In a chaff cutter, rotating knives shear stalks against a fixed blade. This bar supports that blade. Positions are from the rotor's axis, rearward and up.

- Blade: 8 mm thick, lying on the bar with its underside 25.5 mm up and its edge 142 mm back. Three M8 screws, 70 mm apart and 22.5 mm behind the edge, pass down into a separate nut bar below.
- The blade must slide 1 mm fore and aft with its screws, to set a gap as small as 0.2 mm.
- Side plates: 216 mm apart, each with two 11 mm holes 164.6 mm back, 10.5 mm up and 19.5 mm down.
- A 4 mm baffle is welded to the front, low down.
- Room: knives sweep a 145.3 mm radius. A roller of 45 mm radius turns 230 mm back, at axis height.
- Load: 3 kN down near the blade's edge. 600 a year.

Stiffness decides this part, because the gap is only 0.2 mm. A solid S235 bar, 25 mm thick and 60 mm high, fits between knives and roller with 7 to 8 mm free on each side.

With 3 kN at mid-span it sags less than 0.01 mm. At the middle screw hole 16 mm of the width remains, and the stress is 3,000 × 216 / 4 / 9,600 = 17 MPa.

The bar is sawn to 216 mm and drilled. Two M10 threads in each end, 30 mm apart, stop it from turning when the blade is loaded ahead of the bar's middle. The threads are 20 mm deep.

Three 9 mm holes run right through for the M8 screws. Their 1 mm of play is the blade's adjustment, and its end is a firm stop. S235 also takes the baffle's weld.

The model, in CadQuery:

```python
"""Throat bar. X runs across the machine, Y rearward, Z up.

The origin is the bar's middle, 164.6 behind the rotor's axis and 4.5 below it.
"""

import cadquery as cq

CLEAR = {5: 5.5, 6: 6.6, 8: 9, 10: 11}  # clearance holes
BED_X = 120
HEAD_PLAY = 2
SIDE_T = 10
PLATE_X = BED_X - HEAD_PLAY
THROAT = PLATE_X - SIDE_T
BAR_W = 25
BAR_H = 60
BAR_SCREWS = 30
BLADE_X = (-70, 0, 70)


def end_threads(body, d, heights):
    points = [(0, z) for z in heights]
    for end in ("<X", ">X"):
        for diameter, depth in ((d, 20), (0.85 * d, 24)):
            body = (
                body.faces(end)
                .workplane(origin=(0, 0, 0))
                .pushPoints(points)
                .hole(diameter, depth)
            )
    return body


bar = cq.Workplane("XY").box(2 * THROAT, BAR_W, BAR_H)
bar = end_threads(bar, 10, [-BAR_SCREWS / 2, BAR_SCREWS / 2])
bar = (
    bar.faces(">Z")
    .workplane(origin=(0, 0, 0))
    .pushPoints([(x, 0) for x in BLADE_X])
    .hole(CLEAR[8])
)

result = bar
```
